This plate carries the gearboxes, batteries and electronics of an indoor two-wheel robot; the gearboxes take the wheel loads and, through the arms of a block under the plate, the castor's load, and one plate is needed a year. From the axle's centre (x rearward, y right, mm; upper face 24.2 below the axle), 152.4 wheels with hubs 38 wide and 57.6 across turn at y ±155, and 64.3 gears, 11 wide, dip through at y ±120. M4 screws: gearboxes (−26, 10, 53, 70; ±103.5), (−37.5, 53; ±120); brackets (−58, 0; ±43); posts (−30.5; ±52.5); battery frames (112, 150; ±61); breaker (108, 145; −126); castor (123; 0), (145.5; ±13); M3 screws: 75 mm lidar (−131, −91; ±20), power board (104, 156; 77, 103); tie holes: 5 either way in y from (±40, 20), (40, −20), (−25, −74), (−5, −6), and at (−123.3, −76.2), (−114.7, −73.8); stay inside a 450 circle.

The gearboxes take the wheel and castor loads, so the deck only has to hold equipment. A 4 mm ABS sheet does that at about 0.4 kg, and for one plate a router needs no tooling.

The outline is a 406.4 mm circle, cut flat 152.4 mm ahead of the axle. That is 3.9 mm in front of the lidar.

At deck level the wheel is 144.5 mm long, so the 152.4 mm bay leaves 4 mm at each end. The bay starts at y = 135, 1 mm inside the wheel's hub, and its mouth flares outward.

The gear's chord at the upper face is 42 mm. It passes through a 54 x 16 mm slot, which leaves a 7 mm strip beside the bay. 

Inside corners have a 3.5 mm radius for the cutter. Holes are 4.5 mm for M4, and 3.4 mm for M3 and the cable ties.

The model, in OpenSCAD:

```openscad
// Lower deck. x and y run from the axle's centre; z = 0 is the underside, 28.2 mm below the axle.

$fn = 96;
EPS = 0.01;

SIDES = [-1, 1];
CLEAR_3 = 3.4;
CLEAR_4 = 4.5;
DECK_D = 406.4;
DECK_T = 4;
DECK_FLAT = 152.4;
// wheel cut-out; its mouth flares at that angle to the x axis
BAY_HALF = 76.2;
BAY_Y = 135;
BAY_FLARE_Y = 179;
BAY_FLARE = 28;
ROUTER_R = 3.5;  // inside corners
GEAR_SLOT = [54, 16, 120];  // length, width, y
GEAR_PLANE_Y = GEAR_SLOT[2];
SILL_Y = 103.5;
// x, y
SKID_SCREWS = [[-26, SILL_Y], [10, SILL_Y]];
COVER_SCREWS = [[-37.5, GEAR_PLANE_Y], [53, GEAR_PLANE_Y]];
YOKE_SCREWS = [[53, SILL_Y], [70, SILL_Y]];
SILL_SCREWS = concat(SKID_SCREWS, COVER_SCREWS, YOKE_SCREWS);
LIDAR_X = -111;
LIDAR_SCREWS = [for (a = SIDES, b = SIDES) [a * 20, b * 20]];
TIE_AT = [-119, -75];
TIE_LOOP = 8;
TIE_STRAP = [2.5, 1];
TIE_TURN = 196;
LEAD_TIE_LOOP = [9, 3.6];
LEAD_TIES = [[40, 20, 0], [-40, 20, 0], [40, -20, 0], [-25, -74, 0], [-5, -6, 0]];  // x, y, the leads' heading
TIES = concat(
    [[TIE_AT.x, TIE_AT.y, TIE_TURN, TIE_LOOP]],
    [for (t = LEAD_TIES) [t.x, t.y, t[2] + 90, LEAD_TIE_LOOP[0]]]
);  // x, y, turn, loop
TIE_HOLES = [
    for (t = TIES, s = SIDES)
        [t.x, t.y] + s * (t[3] + TIE_STRAP[1]) / 2 * [cos(t[2]), sin(t[2])]
];
DECK_POST_AT = [-30.5, 52.5];
STAND_FOOT_Y = 43;
STAND_XS = [-58, 0];
STAND_FEET = [for (x = STAND_XS) [x, STAND_FOOT_Y]];
REAR_BOLT_XS = [112, 150];
REAR_BOLT_Y = 61;
BREAKER_AT = [136, -97];
BREAKER_EARS = [[-28, -29], [9, -29]];
BREAKER_HOLES = [for (p = BREAKER_EARS) BREAKER_AT + p];
POWER_AT = [130, 97];
POWER_SCREWS = [for (a = SIDES, y = [-20, 6]) [a * 26, y]];
POWER_HOLES = [for (p = POWER_SCREWS) POWER_AT + p];
CASTOR_X = 138;
CASTOR_PCD = 30;
CASTOR_SCREWS = [for (a = [60, 180, 300]) CASTOR_PCD / 2 * [cos(a), sin(a)]];
BLOCK_HOLES = [for (p = CASTOR_SCREWS) [CASTOR_X, 0] + p];
// diameter, places
LOW_HOLES = [
    [CLEAR_4, concat(
        [for (s = SIDES, p = concat(SILL_SCREWS, STAND_FEET, [DECK_POST_AT])) [p.x, s * p.y]],
        [for (s = SIDES, x = REAR_BOLT_XS) [x, s * REAR_BOLT_Y]],
        BREAKER_HOLES,
        BLOCK_HOLES
    )],
    [CLEAR_3, concat(
        [for (p = LIDAR_SCREWS) [LIDAR_X, 0] + p],
        POWER_HOLES,
        TIE_HOLES
    )]
];

module deck_outline() {
    difference() {
        circle(d = DECK_D, $fn = 360);
        translate([-DECK_FLAT - DECK_D, -DECK_D / 2])
            square(DECK_D);
    }
}

// wheel cut-out and gear slot
module bay() {
    reach = DECK_D / 2 - BAY_FLARE_Y + EPS;
    mouth = BAY_HALF + reach / tan(BAY_FLARE);
    offset(r = ROUTER_R) offset(delta = -ROUTER_R) {
        polygon([
            [BAY_HALF, BAY_Y],
            [BAY_HALF, BAY_FLARE_Y],
            [mouth, BAY_FLARE_Y + reach],
            [-mouth, BAY_FLARE_Y + reach],
            [-BAY_HALF, BAY_FLARE_Y],
            [-BAY_HALF, BAY_Y]
        ]);
        translate([0, GEAR_SLOT[2]])
            square([GEAR_SLOT[0], GEAR_SLOT[1]], center = true);
    }
}

module deck() {
    linear_extrude(DECK_T)
        difference() {
            deck_outline();
            for (a = [0, 180])
                rotate(a) bay();
            for (holes = LOW_HOLES, p = holes[1])
                translate(p) circle(d = holes[0]);
        }
}

deck();
```
